- Lengthwise member under one side of an orchard cart's load deck. It rests on the flat roof of the housing.
- Datum: the middle of its underside.
- It fits between the deck frame's end tubes, whose inner faces lie 479 mm to front and rear. The frame is steel and 20 mm high.
- The fixed deck sheet begins 11 mm outward of the datum, and a removable lid ends 10 mm outward. Both must rest on this piece.
- The lid's M6 screws pass down into the roof at ±140 and ±420 mm lengthwise. Each runs in a steel sleeve 10 mm across.
- Rubber plugs, 21 across and 2 high, stand on the roof at ±80 and ±350 mm.
- A service cover begins 22 mm inward of the datum.
- Its share of the load is 600 N. 200 a year.

The roof supports this member along its whole length, so it needs width more than depth. A 40 × 20 mm steel box section with 1.5 mm walls matches the frame's height. Between its rounded edges it gives the lid a 28 mm seat and the fixed sheet 7 mm, and it stops 2 mm short of the service cover.

It is sawn to 958 mm, to butt against both end tubes, and being steel it welds to them directly.

Four 10 mm holes go through both walls for the screw sleeves. Without sleeves, the screws would squeeze the hollow section flat.

The rubber plugs would hold the runner off the roof. Four 25 mm holes in the lower wall let them in, with 2 mm to spare all round. They are drilled from below only, so the upper wall stays whole there and the deck has an even seat.

CAD program (CadQuery, mm):

```python
"""Deck runner. The origin is the middle of the section, 10 mm above the middle of the underside."""

import cadquery as cq

SLEEVE_D = 10
BOX_SCREW_YS = (-350, -80, 80, 350)
DECK_Y = 499
FRAME = 20
FRAME_WALL = 1.5
FRAME_R = 2
RUNNER_W = 40
RUNNER_L = 2 * (DECK_Y - FRAME)
DECK_SCREW_YS = (-420, -140, 140, 420)


def circles(d, points):
    return cq.Workplane("XY").pushPoints(points).circle(d / 2)


def frame_tube(length, holes=(), width=FRAME):
    """Box section along y, with holes right through for its sleeves."""
    bore = (
        cq.Workplane("XY")
        .box(width - 2 * FRAME_WALL, length, FRAME - 2 * FRAME_WALL)
        .edges("|Y")
        .fillet(FRAME_R - FRAME_WALL)
    )
    tube = cq.Workplane("XY").box(width, length, FRAME).edges("|Y").fillet(FRAME_R).cut(bore)
    if holes:
        tube = tube.cut(circles(SLEEVE_D, [(0, y) for y in holes]).extrude(FRAME, both=True))
    return tube


PLUG_ROOM = 25  # in the runner's underside, over each grommet in the roof

runner = frame_tube(RUNNER_L, DECK_SCREW_YS, RUNNER_W).cut(
    circles(PLUG_ROOM, [(0, y) for y in BOX_SCREW_YS]).extrude(-FRAME)
)

result = runner
```
